To know a joint's position at switch-on, we compare the motor's angle with that of a slower wheel geared to it. I need that wheel. Heights are from its sensor's face, towards the motor.

- Driving pinion: steel, 25 teeth, module 0.3, 20°, full tooth thickness, axis 10.05 mm away, teeth from 0.7 to 3.9 mm.
- Ball bearing: 3 × 7 × 3 mm, from 3.1 to 6.1 mm, its outer ring in a fixed wall. Inner ring 4.3 mm across at the face; outer ring from 4.6.
- Wall: face at 2.6 mm, with a 7 mm hole for the bearing.
- Magnet: 4 mm across, 1 mm thick, wanted 1 to 1.5 mm from the sensor.

The two angles must not repeat within 42 motor turns. The wheel runs at about 3,000 rpm, without grease and with hardly any load. Yearly need: 1,500.

Forty-two teeth satisfy both demands: (25 + 42) × 0.3 / 2 = 10.05 mm, and 25 and 42 share no factor, so the pair repeats only after 42 motor turns.

Acetal runs dry against steel. I turn the wheel from rod and hob it, which at 1,500 a year saves a mould.

The toothed disc is 1.5 mm thick and 13.2 mm across, and stays 0.4 mm off the wall. Its teeth are 0.06 mm thin, so the mesh stays free.

A 3.9 mm pocket grips the 4 mm magnet by 0.1 mm, as acetal gives. The magnet rests on the floor, 1.2 mm from the sensor. A 6 mm hub behind closes that floor.

Then a 4.2 mm nose touches only the bearing's inner ring, and a 3.04 mm spindle presses into it for the full 3 mm.

The model, in CadQuery:

```python
"""Long encoder wheel, built about z, its axis, which points to the motor. The sensor's face lies at z = 8.2."""

import math
import cadquery as cq

SEAM = 0.15  # chamfer on each side of a seam
LEAD_IN = 0.3  # chamfer on seats and spigots
ACETAL_PRESS = 0.04  # interference of an acetal spindle
MAGNET_PRESS = 0.1  # of a sintered magnet, which is sized to 0.05, in acetal
PRESSURE_ANGLE = 20
ENCODER_MODULE, ENCODER_BACKLASH = 0.3, 0.06
ENCODER_H = 8.9  # rear faces of both gears
SENSOR_MAGNET_D = 4
MAGNET_POCKET_L = 1.5
MAGNET_FLOOR_H = ENCODER_H + MAGNET_POCKET_L
WHEEL_W, WHEEL_HUB_D, WHEEL_HUB_H, WHEEL_NOSE_D = 1.5, 6, 11, 4.2
WHEEL_BEARING_H = 11.3
TINY_BORE = 3
TINY_W = 3
TEETH = 42

pitch_d = ENCODER_MODULE * TEETH
tip_d = pitch_d + 2 * ENCODER_MODULE
root_d = pitch_d - 2 * ENCODER_MODULE * 1.25


def polar(r, angle):
    return r * math.cos(math.radians(angle)), r * math.sin(math.radians(angle))


def flank(inner_d, outer_d):
    """One flank of the tooth on +x as (radius, angle), from inside to outside."""
    alpha = math.radians(PRESSURE_ANGLE)
    base = pitch_d / 2 * math.cos(alpha)
    half = (math.pi / 2 - ENCODER_BACKLASH / ENCODER_MODULE) / TEETH + math.tan(alpha) - alpha
    first, last = (math.sqrt((d / 2 / base) ** 2 - 1) for d in (inner_d, outer_d))
    rolls = [math.sqrt(first**2 + (last**2 - first**2) * (k / 4) ** 1.5) for k in range(5)]
    return [(base * math.hypot(1, t), math.degrees(half - t + math.atan(t))) for t in rolls]


def toothed(inner_d, outer_d, z=0):
    """The outline of a spur gear between two diameters."""
    side, step = flank(inner_d, outer_d), 360 / TEETH
    (foot_r, foot), (tip_r, tip) = side[0], side[-1]
    outline = cq.Workplane("XY", origin=(0, 0, z)).moveTo(*polar(foot_r, -foot))
    for k in range(TEETH):
        turn = k * step
        outline = (
            outline
            .spline([polar(r, turn - a) for r, a in side[1:]], includeCurrent=True)
            .threePointArc(polar(tip_r, turn), polar(tip_r, turn + tip))
            .spline([polar(r, turn + a) for r, a in side[-2::-1]], includeCurrent=True)
            .threePointArc(polar(foot_r, turn + step / 2), polar(foot_r, turn + step - foot))
        )
    return outline.close()


top = WHEEL_BEARING_H + TINY_W
end = ENCODER_H + WHEEL_W
spindle_r = (TINY_BORE + ACETAL_PRESS) / 2
pocket_r = (SENSOR_MAGNET_D - MAGNET_PRESS) / 2
tip_r = tip_d / 2

blank = (
    cq.Workplane("XZ")
    .polyline([
        (0, top),
        (spindle_r - LEAD_IN, top),
        (spindle_r, top - LEAD_IN),
        (spindle_r, WHEEL_BEARING_H),
        (WHEEL_NOSE_D / 2, WHEEL_BEARING_H),
        (WHEEL_NOSE_D / 2, WHEEL_HUB_H),
        (WHEEL_HUB_D / 2, WHEEL_HUB_H),
        (WHEEL_HUB_D / 2, end),
        (tip_r - SEAM, end),
        (tip_r, end - SEAM),
        (tip_r, ENCODER_H + SEAM),
        (tip_r - SEAM, ENCODER_H),
        (pocket_r + LEAD_IN, ENCODER_H),
        (pocket_r, ENCODER_H + LEAD_IN),
        (pocket_r, MAGNET_FLOOR_H),
        (0, MAGNET_FLOOR_H),
    ])
    .close()
    .revolve(360, (0, 0, 0), (0, 1, 0))
)

# What the hob takes out of a blank.
# The hob's own root fillets are left out
tooth_gaps = (
    cq.Workplane("XY", origin=(0, 0, ENCODER_H))
    .circle(tip_r + 1)
    .extrude(WHEEL_W)
    .cut(toothed(root_d, tip_d + 0.2 * ENCODER_MODULE, ENCODER_H).extrude(WHEEL_W))
)

result = blank.cut(tooth_gaps)
```
